A headstock's front plate carries a heavy turning table and must not bow. It gets a horizontal stiffener at two heights, 1,010 apart; twelve stiffeners a year.

From the front plate's rear face and the box's centreline:
- Side plates: inner faces at ±525, running back more than 500.
- Front plate: the M16 threads for the table's bearing go right through it. Four come out hard against the upper stiffener, at ±174 just below it and at ±59 just above it.
- Load: 70 kN hangs 120 in front of the plate's middle. The upper stiffener is pulled forward and the lower one pushed back.
- A fitter leans in from the rear to change parts on the front plate. Across the middle 500, keep everything deeper than 180 free.
- The stiffener goes in through the box's open back before that is closed.

The overhung load makes a moment of 70 × 0.12 = 8.4 kN m. Shared as a couple between two stiffeners 1,010 apart, this is 8.3 kN on each. Each then works as a beam lying flat between the side plates.

It is one piece of 15 mm S355, laser cut and welded to the front and both sides. On the upper stiffener, the weld to the front is left out for 40 at each of the four M16 threads, on the thread's side, so that it doesn't run into them. Across the middle it is 150 deep, which keeps out of the fitter's space. Taken as a simple beam over 1,050, the moment is 8.3 × 1.05 / 4 = 2.2 kN m. With a section modulus of 15 × 150² / 6 = 56,250 mm³, that gives 39 MPa, before counting the front plate's help.

Toward the sides it widens to 270. The load leaves the rib there, and the longer edge gives a longer weld to each side plate.

The part in OpenSCAD (millimetres):

```openscad
// Headstock rib. x = 0 is the front plate's front face, 30 ahead of its rear face, and the rib runs back along -x; y = 0 is the box's centreline.

$fn = 96;

WALL_T = 15;
INSET = 10;
HEAD_HALF = 550;
FRONT_T = 30;
HEAD_INSIDE = HEAD_HALF - INSET - WALL_T;

outline = [
    [-FRONT_T, -HEAD_INSIDE],
    [-FRONT_T, HEAD_INSIDE],
    [-300, HEAD_INSIDE],
    [-180, 250],
    [-180, -250],
    [-300, -HEAD_INSIDE]
];

linear_extrude(height = WALL_T)
    polygon(outline);
```
